This bracket fixes a rack switch to the front post and carries a removable side cover. Shelves bear the weight; the bracket takes half of the 100 N needed to push the switch onto its power clip.

Datum: the switch's middle (x), its face (y), the bracket's mid-height (z), in mm.

- Chassis wall: x = 218, M4 threads at y = 40 and 64, z = ±23. A rail stands at x = 223.5.
- Post's front face: y = 24. M5 screws at x = 232.55, z = ±6.35. On the same line a 13 washer stands at z = -22.2 and 9.2 square pegs at z = 22.2 and -38.1; clear all three.
- Cover: inner face x = 253.5, with studs (neck 3.6, head 5.3, 2.2 between cover and head). It's pushed on rearward, then drops 2.5; the studs end at y = 10, z = -20.5 and 15.5.
- The cover's rear edge is at y = 20.
- One part for left and right, 4,000 a year.

Three faces have to be joined: chassis wall and cover, which are parallel, and the post, which is square to both. A Z-shaped bracket does it with two bends, laser-cut from 2 mm steel DC01, braked and painted.

Everything is symmetrical about mid-height, so the same ear turned upside down fits the other side. That is why there are two 14 mm clearance holes, at z = ±22.2: one clears the washer and the other the upper peg, whichever way up it is.

The outer lip has two keyholes. A stud enters a 4 mm slot from the front edge and drops into a cross slot 8.6 mm tall, which allows 2.5 mm either way. The 2 mm sheet fits the studs' 2.2 mm necks.

The ear is 66 mm high, so it ends 0.5 mm above the lower peg. With 50 N at the M5 screws, 12.6 mm from the wall leg, bending is 50 x 12.6 / 44 = 14 MPa. The leg runs back to y = 75 to take four M4 screws, whose heads clear the rail.

The model, in CadQuery:

```python
"""Ear."""

import cadquery as cq

SIDES = (-1, 1)
M4_CLEAR = 4.5
M5_CLEAR = 5.5
WIDTH, HEIGHT = 438, 175
SKIN = 1.0
WALL_OUT = WIDTH / 2 - SKIN
RACK_X = 465.1 / 2
RACK_Z = [z - (4 * 44.45 - HEIGHT) / 2 for z in (6.35, 22.23, 38.1, 50.8, 66.68)]
RAIL_Y = (24, 770)
PEG_Z, RAIL_BOLT, EAR_BOLTS, RACK_WASHER = RACK_Z[::4], RACK_Z[1], RACK_Z[2:4], (13, 5.3, 1.2)  # the washer spans the post's 9.5 square hole
EAR_T, EAR_H, EAR_Z = 2, 66, sum(EAR_BOLTS) / 2
EAR_SCREWS = [(y, s * 23) for y in (40, 64) for s in SIDES]
COVER_X, COVER_W = 237.4, 34.2
COVER_SLOTS = [(10, s * 18) for s in SIDES]
COVER_DROP = 2.5
STUD_NECK = 3.6

face, lip, slot = RAIL_Y[0] - EAR_T, COVER_X + COVER_W / 2 - SKIN, STUD_NECK + 0.4

ear = (
    cq.Workplane("XY")
    .polyline([
        (WALL_OUT, 75),
        (WALL_OUT, face),
        (lip - EAR_T, face),
        (lip - EAR_T, 2),
        (lip, 2),
        (lip, RAIL_Y[0]),
        (WALL_OUT + EAR_T, RAIL_Y[0]),
        (WALL_OUT + EAR_T, 75),
    ])
    .close()
    .extrude(EAR_H / 2, both=True)
)
for x, y, r in [
    (WALL_OUT + EAR_T, RAIL_Y[0], EAR_T),
    (WALL_OUT, face, 2 * EAR_T),
    (lip - EAR_T, face, EAR_T),
    (lip, RAIL_Y[0], 2 * EAR_T),
]:
    ear = ear.edges("|Z").edges(cq.selectors.NearestToPointSelector((x, y, 0))).fillet(r)

front = cq.Workplane("XZ", origin=(0, RAIL_Y[0], 0))
ear = ear.cut(
    front.pushPoints([(RACK_X, z - EAR_Z) for z in EAR_BOLTS]).circle(M5_CLEAR / 2).extrude(EAR_T)
)
ear = ear.cut(
    front.pushPoints([(RACK_X, z - EAR_Z) for z in (RAIL_BOLT, PEG_Z[1])])
    .circle((RACK_WASHER[0] + 1) / 2)
    .extrude(EAR_T)
)
ear = ear.cut(
    cq.Workplane("YZ", origin=(WALL_OUT, 0, 0)).pushPoints(EAR_SCREWS).circle(M4_CLEAR / 2).extrude(EAR_T)
)

side = cq.Workplane("YZ", origin=(lip - EAR_T, 0, 0))
for y, z in COVER_SLOTS:  # keyholes, the same either way up
    ear = ear.cut(side.center(y / 2, z).rect(y, slot).extrude(EAR_T))
    ear = ear.cut(side.center(y, z).rect(slot, 2 * COVER_DROP + STUD_NECK).extrude(EAR_T))

result = ear
```
